A hand brace has a wooden head pad on a steel quill. We need the metal piece between them, which spreads the push and covers the pad's underside.

Datum is the quill's seat, a flat face 28 mm across, from which a 20 mm spigot rises 12.5 mm. The pad's underside is flat out to 48 mm diameter, then curves up with a 12 mm radius to its full 72 mm. Three countersunk wood screws, 3 × 20 mm with 6 mm heads, come up from the quill side on a 39 mm circle, equally spaced. The piece must be fixed for good to the quill. The palm or chest pushes with up to 400 N. Hands touch the edge, and it will get damp. Plan for 5,000 a year.

This is a saucer pressed from 1.5 mm DC01 sheet in a single draw. If the push comes in evenly at the screw circle, the lever to the quill's seat is 5.5 mm and the sheet sees about 67 MPa, which soft steel stands.

The rim follows the pad's 12 mm curve and stops at 66 mm diameter. There it has risen about 3.6 mm above the flat, so the draw stays shallow and 3 mm of wood stands out all round for the hand. Left as trimmed, the rim would have sharp corners where hands touch it, the one by the wood at about 41°. Both are deburred and rounded to 0.3 mm before brazing and plating. The 20.1 mm centre hole locates on the spigot, with a thin gap for brazing to the quill.

The three 4.2 mm holes are countersunk from below. Their 6 mm mouths end 1.5 mm inside the start of the curve and 2.5 mm outside the quill's seat, so the heads lie in flat metal and a driver can reach them. Nickel plating follows the brazing.

CAD program (FreeCAD, mm):

```python
"""Flange. A saucer that clads the pad's underside."""

import math

import FreeCAD as App
import Part
from FreeCAD import Vector

FLANGE_D = 66
FLANGE_T = 1.5
EDGE = 0.3  # radius on the rim's corners, where hands touch
PAD_D = 72
PAD_RIM_R = 12
FLANGE_BORE = 20.1
SCREW_D = 3
SCREW_PCD = 39
SCREW_HOLE = 4.2
SCREW_ANGLES = (0, 120, 240)


def rounded_disc(radius, rim_r, z):
    disc = Part.makeCylinder(radius, 2 * PAD_RIM_R, Vector(0, 0, z))
    bottom = [e for e in disc.Edges if e.BoundBox.ZMax < z + 0.01]
    return disc.makeFillet(rim_r, bottom)


outer = rounded_disc(PAD_D / 2 + FLANGE_T, PAD_RIM_R + FLANGE_T, 0)
pad = rounded_disc(PAD_D / 2, PAD_RIM_R, FLANGE_T)
flange = outer.cut(pad).common(Part.makeCylinder(FLANGE_D / 2, PAD_RIM_R))

# the trimmed rim
rim = [f for f in flange.Faces if isinstance(f.Surface, Part.Cylinder)][0]
flange = flange.makeFillet(EDGE, [e for e in rim.Edges if e.isClosed()])

holes = [Part.makeCylinder(FLANGE_BORE / 2, PAD_RIM_R)]
for angle in SCREW_ANGLES:
    a = math.radians(angle)
    pos = Vector(math.sin(a), math.cos(a), 0) * (SCREW_PCD / 2)
    holes.append(Part.makeCylinder(SCREW_HOLE / 2, PAD_RIM_R, pos))
    holes.append(Part.makeCone(SCREW_D, 0, SCREW_D, pos))

for hole in holes:
    flange = flange.cut(hole)

result = flange
Part.show(result)
```
